A rinse tank stands loose on an instrument's deck and must not slide when a needle dips into it or someone wipes around it. Its four walls, of 4 mm clear acrylic, form a box 86 × 78 mm outside and reach 126 mm above the deck; this floor closes them from below. From the tank's middle, a raised pad on the deck lies at x 1 and y −7 mm, 60 × 34 mm with 6 mm corners and 6 mm high, and the needle comes down to 25 mm above the deck. It holds about 0.6 l of water, and 150 are needed a year.

The floor must seal to acrylic walls, so it is clear acrylic too, and the same cement bonds it. It takes the walls' outline, 86 × 78 mm.

A pocket in the underside drops over the pad and keeps the tank in place without a fastener. It is 60.6 × 34.6 mm, 0.3 mm clear on each side, and 6.3 mm deep, so that the tank rests on the deck and not on the pad. That calls for thick plate: 10 mm leaves 3.7 mm above the pocket, where 116 mm of water presses with only 0.001 N/mm². At least 11 mm of full thickness remains round the pocket, under all four walls.

The top lies 15 mm below the needle's lowest point. The pocket is why the piece is milled and not just cut from sheet.

CAD program (CadQuery, mm):

```python
"""Tank floor."""

import cadquery as cq

PAD_X, PAD_Y, PAD_W, PAD_L, PAD_H = -89, 34, 60, 34, 6
TANK_X = -90
TANK_Y = 41
TANK_W = 86
TANK_L = 78
TANK_FLOOR = 10

pocket = (
    cq.Workplane("XY")
    .center(PAD_X - TANK_X, PAD_Y - TANK_Y)
    .rect(PAD_W + 0.6, PAD_L + 0.6)
    .extrude(PAD_H + 0.3)
    .edges("|Z")
    .fillet(6)
)

floor = (
    cq.Workplane("XY")
    .box(TANK_W, TANK_L, TANK_FLOOR, centered=(True, True, False))
    .cut(pocket)
)

result = floor
```
